- Body-side half of a toy dog's rigid right front leg, which houses a wheel drive. Its mirror image serves the left leg. 100,000 a year.
- Datum: shoulder axis; x down the leg, y forward, z outward from the dog's middle. The torso's flank is at z = 31.5.
- Hub: spigot 13.5 mm across with two flats 10 mm apart, parallel to x, ending at z = 42.2; a 2.3 mm screw on its axis. A 3.2 x 4.25 mm plug must pass beside that screw, on the paw's side.
- Outer half: screws at (-15.5, -1), (14, -13), (21, 3), joints at z = 45, 48, 48.
- Wheel drive: near face z = 45.5, locating holes of 2.45 mm at (51.8, -5.1) and (44.3, -7.8). In the left leg its 14 mm gear turns about (67.9, 1.4), at z = 47.0 to 48.8.
- Paw: axle at (78.4, 10.6), 23 mm wheel, 4 mm peg at (68.4, -2.4). So that the paw can't turn on that peg, a second 4 mm peg at (68.3, 7.3) bears on the leg's arch over the wheel, and a ledge in the heel, at x = 72.0, on the leg's end.
- Load: 70 N sideways at the paw.

The 70 N pull acts 79 mm from the shoulder, so the hub's socket must pass 5.5 N m into a thin shell. That sets the shape.

The socket is a tube with two flats and a 1.8 mm wall. Three webs, 1.1 mm thick, run from it to the three screw wells. They lead the load to the screws and so into the deeper outer half. A 4.6 mm boss on the axis takes the hub's screw, and a window of 3.7 x 4.7 mm beside it lets the plug through.

ABS is tough enough to be knocked about, and it moulds all this in one shot, since every socket, well and post lies along z. Walls are 1.8 mm, and they keep that thickness behind the 0.7 mm relief outside.

Two posts with thin tips locate the wheel drive. At the ankle the shell is arched 12.7 mm round the axle to clear the wheel and to rest on the paw's second peg, and has a 4.2 mm hole for the first. It ends at x = 71.9, on the paw's ledge. The back of the ankle is relieved inside, 0.5 mm clear of the gear that turns there in the left leg.

The model, in CadQuery:

```python
"""Right front leg inner."""

import math
import cadquery as cq

# AXIS_X and the axles are given in the torso's frame: x toward the nose, z up, origin midway between the shoulder and hip axes.
AXIS_X = 41  # shoulder axis ahead of the origin, hip axis behind it
FRONT_AXLE = (71.5, -73)  # x, z of the wheel axles
HALF_TRACK = 52
WHEEL_D = 23
FRONT_LEAN = 15  # a leg's own x runs down from its axis and leans forward by this
WALL = 1.8  # legs and ears
DRAFT = 1.5
RELIEF = 0.7  # depth of the channels between the armour plates
FRONT_LEG = dict(rows=[(-23, -23.5, 21, 32, 59.5, (2.1, 5), 36.5), (5, -24.5, 20.3, 32, 60, (2.1, 5), 37), (12, -24.7, 17.5, 32.5, 61, (2.2, 4.5), 39), (19, -24.7, 13.5, 34.5, 61.5, (2.3, 4), 42.5),
                       (26, -24.5, 10, 37.5, 62, (2.4, 3.4), 46.5), (32, -24, 7, 39.5, 62.5, (2.6, 3), 50), (35, -22, 5.7, 40, 62.8, 2.8, 51.3), (38, -23, 5, 40.5, 63, 2.8, 52),
                       (44, -22, 6, 40.5, 63, 2.8, 52),
                       (51, -19.3, 8.5, 41, 63, 2.8, 52), (57, -15, 11.3, 41, 63, 2.8, 52), (63, -10, 12.2, 41, 63, 2.8, 52), (68, -8.2, 12.2, 41, 63, 2.8, 52),
                       (74, -8.2, 12.2, 41, 63, 2.8, 52)], start=22, count=52)


def section(x, y0, y1, z0, z1, n, mid, slope, side):
    """The outline across X at x: y0 to y1 wide at height mid, z0 to z1 high. Both halves lean in from mid by slope, the draft."""
    y, half, edges = (y0 + y1) / 2, (y1 - y0) / 2, []
    for high, power in zip((z1 - mid, z0 - mid), n):
        lean = min(slope * abs(high), 0.6 * half)
        turns = [k * math.pi / 200 for k in range(201)]
        rise = [abs(math.sin(t)) ** (2 / power) if 0 < k < 200 else 0 for k, t in enumerate(turns)]
        fine = [(x, y + (half - lean * r) * math.copysign(abs(math.cos(t)) ** (2 / power), math.cos(t)), mid + high * r) for t, r in zip(turns, rise)]
        run = [0]
        for a, b in zip(fine, fine[1:]):
            run.append(run[-1] + math.dist(a, b))
        fine = [cq.Vector(*p) for p in fine]
        points = [fine[0]]
        for k in range(1, 12):
            s = run[-1] * k / 12
            i = sum(r <= s for r in run) - 1
            points.append(fine[i] + (fine[i + 1] - fine[i]) * ((s - run[i]) / (run[i + 1] - run[i])))
        points.append(fine[-1])
        ways = [cq.Vector(0, -lean, way * high).normalized() * (run[-1] / 12) for way in (1, -1)]
        edges.append(cq.Edge.makeSpline(points, tangents=ways, parameters=list(range(13)), scale=False))
    if side:
        edges = [edges[side < 0], cq.Edge.makeLine(cq.Vector(x, y0, mid), cq.Vector(x, y1, mid))]
    return cq.Wire.assembleEdges(edges)


def dome(row, depth):
    """Rows that close an end over depth."""
    x, y0, y1, z0, z1, n, mid = row
    y = (y0 + y1) / 2
    return [(x + depth * (1 - math.sqrt(1 - f**2)), y + (y0 - y) * f, y + (y1 - y) * f, mid + (z0 - mid) * f, mid + (z1 - mid) * f, n, mid)
            for f in (0.06, 0.12, 0.2, 0.3, 0.4, 0.5, 0.6, 0.7, 0.8, 0.87, 0.93, 0.97, 0.99, 1)]


def fair(table, steps, s):
    """The row at run s on curves that pass through the rows of table and never overshoot them."""
    rates = [[(v - u) / h for u, v in zip(a, b)] for a, b, h in zip(table, table[1:], steps)]
    slopes = [rates[0], *([2 * p * q / (p + q) if p * q > 0 else 0 for p, q in zip(a, b)] for a, b in zip(rates, rates[1:])), rates[-1]]
    k = 0
    while k < len(steps) - 1 and s > steps[k]:
        s, k = s - steps[k], k + 1
    t, h = s / steps[k], steps[k]
    return [(1 + 2 * t) * (1 - t) ** 2 * a + t * (1 - t) ** 2 * h * p + t * t * (3 - 2 * t) * b + t * t * (t - 1) * h * q for a, b, p, q in zip(table[k], table[k + 1], slopes[k], slopes[k + 1])]


def laid(form, wall=0.0):
    """A form's rows at even steps, wall inside its skin. start is the depth of the domed end; the room inside runs 1 past the open end."""
    rows = [(*r[:5], r[5] if isinstance(r[5], tuple) else (r[5], r[5]), r[6]) for r in form["rows"]]
    near = [(rows[max(k - 1, 0)], rows[min(k + 1, len(rows) - 1)]) for k in range(len(rows))]
    steep = [[1 if k == 0 else math.hypot(1, (b[i] - a[i]) / (b[0] - a[0])) for i in range(5)] for k, (a, b) in enumerate(near)]
    rows = [(r[0], *(r[i] + wall * s[i] * (1 if i % 2 else -1) for i in range(1, 5)), *r[5:]) for r, s in zip(rows, steep)]
    first, *middle, last = rows
    rows = [*dome((first[0] + wall, *first[1:]), form["start"] - wall), *middle, (last[0] + bool(wall), *last[1:])]
    table = [(*r[:5], *r[5], r[6]) for r in rows]
    steps = [math.hypot(b[0] - a[0], max(abs(v - u) for u, v in zip(a[1:5], b[1:5]))) for a, b in zip(table, table[1:])]
    table = [fair(table, steps, sum(steps) * i / (form["count"] - 1)) for i in range(form["count"])]
    return [(*r[:5], (r[5], r[6]), r[7]) for r in table]


def body(form, wall=0.0, side=0):
    """A smooth solid through a form's rows, or with wall the room inside it. side 1 or -1 gives what lies above or below the widest line; a room then reaches 1 past it."""
    rows = [(*r[:6], r[6] - side * bool(wall)) for r in laid(form, wall)]
    near = [(rows[max(k - 1, 0)], rows[min(k + 1, len(rows) - 1)]) for k in range(len(rows))]
    steep = [min(math.hypot(1, max(abs(b[1] - a[1]), abs(b[2] - a[2])) / (b[0] - a[0])), 4) for a, b in near]
    return cq.Solid.makeLoft([section(*r, math.tan(math.radians(DRAFT)) * s, side) for r, s in zip(rows, steep)])


def leg_place(x, lean):
    """A right leg's frame in the torso: x down the leg, y forward, z outward. A left leg is its mirror image in the same frame."""
    return cq.Location(cq.Plane(origin=(x, 0, 0), xDir=(math.sin(math.radians(lean)), 0, -math.cos(math.radians(lean))), normal=(0, -1, 0)))


FRONT = leg_place(AXIS_X, FRONT_LEAN)
FRONT_PAW = cq.Location((FRONT_AXLE[0], 0, FRONT_AXLE[1])) * cq.Location((0, 0, 0), (0, 1, 0), -FRONT_LEAN)
PILOT_D, CLEAR_D, BOSS_D, WELL_D, WELL_OUT_D = 1.8, 2.6, 4.6, 5.2, 7.6
WELL_FLOOR = 1.6
PILOT_DEPTH = 7.6
PIN_DRAFT = 0.6
ACROSS = cq.Location(cq.Plane.named("XZ"))  # turns a feature that is built along z so that it runs along -y


def rod(x, y, z0, z1, d):
    return cq.Solid.makeCylinder(d / 2, abs(z1 - z0), cq.Vector(x, y, min(z0, z1)))


def post(x, y, z0, z1, d, draft=PIN_DRAFT):
    """A round post of diameter d at z0, which widens toward z1."""
    height = abs(z1 - z0)
    place = cq.Plane(origin=(x, y, z0), xDir=(0.6, 0.8, 0), normal=(0, 0, z1 - z0))
    return cq.Solid.makeCone(d / 2, d / 2 + height * math.tan(math.radians(draft)), height).moved(cq.Location(place))


def block(x0, x1, y0, y1, z0, z1):
    return cq.Solid.makeBox(abs(x1 - x0), abs(y1 - y0), abs(z1 - z0), cq.Vector(min(x0, x1), min(y0, y1), min(z0, z1)))


def rib(x0, x1, y0, y1, z0, z1, draft=PIN_DRAFT, radius=0.0):
    """A block of that size at z0, which widens toward z1; radius rounds its upright corners."""
    ends = []
    for z, grow in ((0, 0), (z1 - z0, abs(z1 - z0) * math.tan(math.radians(draft)))):
        end = cq.Sketch().rect(abs(x1 - x0) + 2 * grow, abs(y1 - y0) + 2 * grow)
        if radius:
            end = end.vertices().fillet(radius + grow).reset()
        ends.append(end.moved(cq.Location((0, 0, z))))
    return cq.Workplane().placeSketch(*ends).loft(ruled=True).translate(((x0 + x1) / 2, (y0 + y1) / 2, z0))


def polar(centre, r, angle):
    return centre[0] + r * math.cos(math.radians(angle)), centre[1] + r * math.sin(math.radians(angle))


def bearing(a, b):
    return math.degrees(math.atan2(b[1] - a[1], b[0] - a[0]))


def lead_in(x, y, z, way, d, size=0.3):
    """The chamfer at the mouth z of a hole that runs on in direction way."""
    return post(x, y, z + way * size, z - way * 0.1, d, 45)


def pilot(x, y, z, way, depth=PILOT_DEPTH, d=PILOT_D):
    """A cored hole, d across at half its depth."""
    return [post(x, y, z + way * depth, z - way * 0.1, d - depth * math.tan(math.radians(PIN_DRAFT))), lead_in(x, y, z, way, d, 0.3)]


def well_wall(x, y, joint, mouth):
    """The tube round a screw well, whose mouth lies below the joint; its end takes the other shell's boss."""
    return post(x, y, joint + 1, mouth, WELL_OUT_D)


def well(x, y, joint, mouth, seat=BOSS_D + 0.2):
    return [post(x, y, joint - WELL_FLOOR, mouth, WELL_D), rod(x, y, joint - 2, joint + 0.5, CLEAR_D), post(x, y, joint, joint + 1.1, seat, 12)]


HUB_SEAT_D = 14
HUB_END, HUB_FLATS, HUB_D = 42.2, 10, HUB_SEAT_D - 0.2  # the hub's spigot in the inner shell
HUB_BOSS_END = 49.4  # of the inner shell's boss for the hub's screw
PLUG_WINDOW = (2.7, 6.4, -2.35, 2.35)  # in the floor of a front leg's socket, for the plug of the wheel motor's lead (3.2 x 4.25)
ANKLE_END, ARCH_R = 6.5, WHEEL_D / 2 + 1.2  # the leg's end in the paw, and its arch over the wheel
ANKLE_PEG = (-13, 10, 4)  # x, z, diameter, in the paw's frame
SCREWS = [(-15.5, -1, 45), (14, -13, 48), (21, 3, 48)]  # x, y, z of the joint
WAIST = [(20, -27), (39.5, -27), (34, -13), (34, -2), (39.3, 4), (40, 12), (13, 23), (11.5, 15), (18.1, -16.7)]  # the relief round the inner shell
ANKLE_PLACE = FRONT.inverse * FRONT_PAW * ACROSS  # the paw's side view (x toward the toes, y up) in the leg's frame, at z = 0


def ankle_cuts():
    """The leg ends inside the paw, clear of the wheel, with a hole for the paw's peg."""
    return [cut.moved(ANKLE_PLACE) for cut in (block(-35, 20, -25, ANKLE_END, 30, 70), rod(0, 0, 30, 70, 2 * ARCH_R), rod(*ANKLE_PEG[:2], 30, 70, ANKLE_PEG[2] + 0.2))]


def case_posts(way):
    """Posts on a front leg's shell, whose tips stand in the wheel drive's case."""
    face = HALF_TRACK + way * (CASE_HALF + 0.05)
    return [pin.moved(ANKLE_PLACE) for x, y in CASE_SEATS for pin in (post(x, y, face, face + way * 7, BOSS_D), post(x, y, face - way * 1.2, face + way * 0.5, 2.2, 2))]


def idler_room(way):
    """Relief for the idler's teeth in the back of a front ankle. Both shells have it, as the same wheel drive lies in the left and the right leg"""
    floor = HALF_TRACK + way * (GEAR_LANE[1] + IDLER_GAP)
    return post(*PAW_PIN_2, floor, HALF_TRACK - way, MODULE * (IDLER_TEETH + 2) + 2 * IDLER_GAP).moved(ANKLE_PLACE)


def channel(points, side=1, margin=0.0):
    """The room between two armour plates, with draft toward that side: it lies margin outside this outline at the middle of the paws' track."""
    grow = side * 20 * math.tan(math.radians(PIN_DRAFT))
    turn = math.copysign(1, sum(a[0] * b[1] - b[0] * a[1] for a, b in zip(points, points[1:] + points[:1])))
    normals = [cq.Vector(b[1] - a[1], a[0] - b[0], 0).normalized() * turn for a, b in zip(points, points[1:] + points[:1])]
    mitres = [(a + b) * (1 / (1 + a.dot(b))) for a, b in zip(normals[-1:] + normals, normals)]
    return cq.Solid.makeLoft([cq.Wire.makePolygon([cq.Vector(*p, HALF_TRACK + 20 * way) + m * (margin + grow * way) for p, m in zip(points, mitres)], close=True) for way in (-1, 1)], True)


def double_d(d, flats, z0, z1):
    """A round post with two flats, of that size at z0, which widens toward z1."""
    return cq.Workplane(obj=post(0, 0, z0, z1, d)).intersect(rib(-d, d, -flats / 2, flats / 2, z0, z1))


MODULE = 0.5
SHIFT = 0.3  # the wheel drive's 10-tooth pinion is shifted out by this many modules, and stands that much further from the idler


def meeting(a, reach_a, b, reach_b, way):
    """The point at those distances from a and b, to the left (1) or right (-1) of the line from a to b."""
    span = math.dist(a, b)
    return polar(a, reach_a, bearing(a, b) + way * math.degrees(math.acos((reach_a**2 + span**2 - reach_b**2) / (2 * reach_a * span))))


PINION_TEETH = 10
PAW_WORM_PITCH_D = 4
PAW_WORM_AT = (-12.2, 17.2)
MOTOR_WAY = 110
WORM_GAP = 0.1  # added to the worm's centre distance, as its thread slants by 7 degrees in straight teeth: 0.07 of backlash is left
PAW_WORM_WHEEL_TEETH, IDLER_TEETH, WHEEL_TEETH = 16, 26, 30
PAW_PIN_1 = polar(PAW_WORM_AT, (PAW_WORM_PITCH_D + MODULE * PAW_WORM_WHEEL_TEETH) / 2 + WORM_GAP, MOTOR_WAY - 90)
PAW_PIN_2 = meeting((0, 0), MODULE * (IDLER_TEETH + WHEEL_TEETH) / 2, PAW_PIN_1, MODULE * ((IDLER_TEETH + PINION_TEETH) / 2 + SHIFT), 1)
CASE_HALF = 6.5
GEAR_LANE = (3.2, 4.95)  # 0.7 clear of the worm's crest and of the wheel's flange
IDLER_GAP = 0.5  # between the idler's teeth and the leg's shells
CASE_SEATS = [polar(PAW_WORM_AT, run, MOTOR_WAY) for run in (10, 18)]

# the hub's socket, the screw wells and the posts, cut back to what lies inside the skin
inside = double_d(HUB_D + 2 * WALL, HUB_FLATS + 2 * WALL, HUB_END + WELL_FLOOR, 28).union(post(0, 0, HUB_BOSS_END, HUB_END + 1, BOSS_D))
for x, y, joint in SCREWS:
    # webs take a sideways load from the socket to the screws, and so into the deep outer shell
    web = rib(5, math.hypot(x, y), -0.55, 0.55, HUB_END + WELL_FLOOR - 0.2, 28).rotate((0, 0, 0), (0, 0, 1), bearing((0, 0), (x, y)))
    inside = inside.union(web).union(well_wall(x, y, joint, 28))
for pin in case_posts(-1):
    inside = inside.union(pin)
inside = inside.intersect(cq.Workplane(obj=body(FRONT_LEG, WALL / 2)))

relief = cq.Workplane(obj=channel(WAIST, -1)).cut(body(FRONT_LEG, RELIEF, -1))
room = cq.Workplane(obj=body(FRONT_LEG, WALL, -1)).cut(channel(WAIST, -1, WALL))  # the wall keeps its thickness behind the relief

shell = (
    cq.Workplane(obj=body(FRONT_LEG, 0, -1))
    .cut(relief)
    .cut(body(FRONT_LEG, WALL + RELIEF, -1))
    .cut(room)
    .union(inside)
    .cut(double_d(HUB_D, HUB_FLATS + 0.05, HUB_END, 28))
)
for cut in pilot(0, 0, HUB_END, 1):
    shell = shell.cut(cut)
shell = shell.cut(rib(*PLUG_WINDOW, HUB_END - 1, HUB_END + WELL_FLOOR + 1, radius=0.5)).cut(idler_room(-1))
for cut in ankle_cuts() + [cut for x, y, joint in SCREWS for cut in well(x, y, joint, 28)]:
    shell = shell.cut(cut)

result = shell
```
